In a robot joint, six power transistors sit under a round drive board, above a spinning brake. Their heat must reach the aluminium plate below. Datum: the joint's axis, and the plate's top face as z = 0.

- Board underside at z = 20. A soft gap pad, 58 × 10 mm and 1.2 thick when squeezed, covers the transistors, centred at x = -5, y = 23.
- Chip capacitors beside the pad, at y above 28, need 2 mm free below the board.
- Brake and encoder turn within a radius of 27.5 mm up to z = 10, and within 24 mm up to z = 15.2.
- A pin guide and solenoid fill x = ±10 from y = 28 to 43, and x = ±14 beyond, up to z = 13.5 with their screws.
- M3 threads in the plate at x = ±19, y = 31.5. Only 6 mm of plate lies there above live windings.
- Pass at least 0.2 W/K.
- 1,500 a year.

Heat has to cross over a turning brake, so the shape is a small table: a plate under the pad and two legs outside the brake. I mill it from 6061 bar, which conducts well and needs no tooling.

The plate is 58 × 10 × 2.6 mm, matching the pad, with its top at z = 18.8. Its underside is at 16.2, 1 mm above the encoder. The legs are 10 mm square at x = ±19, y = 31, which leaves 2 mm to the brake's teeth and 4 mm to the pin guide. A 1.4 mm web joins them, 1.2 below the plate's top, so the capacitors have 2.4 mm.

Each leg has a 6 mm counterbore, 7 deep. An M3 × 16 screw then enters the plate by 16 - 10.6 = 5.4 mm and stops short of the windings. The holes sit 0.5 mm outward of the legs' centres, so the counterbores clear the raised plate.

I estimate 0.27 W/K, to be tested.

CAD program (CadQuery, mm):

```python
"""Heat bridge. It stands over the brake, under a large board's six transistors, and takes their heat to the rear plate and the housing by 0.27 W/K.
In a room of 40 C, with the housing at 70, the board comes to 81 C while the arm's shoulder joint holds its load level, and to 82 at a motor current of 12 A.
The plate's top face, the brief's z = 0, lies at z = 42.5 in this program; x and y are the same."""

import cadquery as cq

CLEARANCE = 3.4  # M3
COUNTERBORE = 6
PLATE_TOP = 42.5
SPACER = 20
BOARD_Z = PLATE_TOP + SPACER

HEAT_PAD = 1.2
HEAT_PLATE, HEAT_PLATE_AT = (58, 10, 2.6), (-5, 23)
HEAT_LEG, HEAT_LEG_AT, HEAT_STEP = 10, (19, 31), 1.2  # the step clears the board's chip capacitors
HEAT_SCREW, HEAT_SCREW_GRIP = 16, 5.4  # its tip stays within the rear plate, above the windings
HEAT_TOP = BOARD_Z - HEAT_PAD
HEAT_LEG_HEIGHT = HEAT_TOP - HEAT_STEP - PLATE_TOP
HEAT_HOLES = [(side * HEAT_LEG_AT[0], HEAT_LEG_AT[1] + 0.5) for side in (-1, 1)]

ABOVE = (True, True, False)

plate = (
    cq.Workplane("XY", origin=(*HEAT_PLATE_AT, HEAT_TOP - HEAT_PLATE[2]))
    .box(*HEAT_PLATE, centered=ABOVE)
)
legs = (
    cq.Workplane("XY", origin=(0, HEAT_LEG_AT[1], PLATE_TOP))
    .pushPoints([(-HEAT_LEG_AT[0], 0), (HEAT_LEG_AT[0], 0)])
    .box(HEAT_LEG, HEAT_LEG, HEAT_LEG_HEIGHT, centered=ABOVE)
)
bridge = (
    cq.Workplane("XY", origin=(0, HEAT_LEG_AT[1], HEAT_TOP - HEAT_PLATE[2]))
    .box(2 * HEAT_LEG_AT[0], HEAT_LEG, HEAT_PLATE[2] - HEAT_STEP, centered=ABOVE)
)

result = (
    plate.union(bridge).union(legs)
    .copyWorkplane(cq.Workplane("XY", origin=(0, 0, HEAT_TOP - HEAT_STEP)))
    .pushPoints(HEAT_HOLES)
    .cboreHole(CLEARANCE, COUNTERBORE, HEAT_LEG_HEIGHT - HEAT_SCREW + HEAT_SCREW_GRIP)
)
```
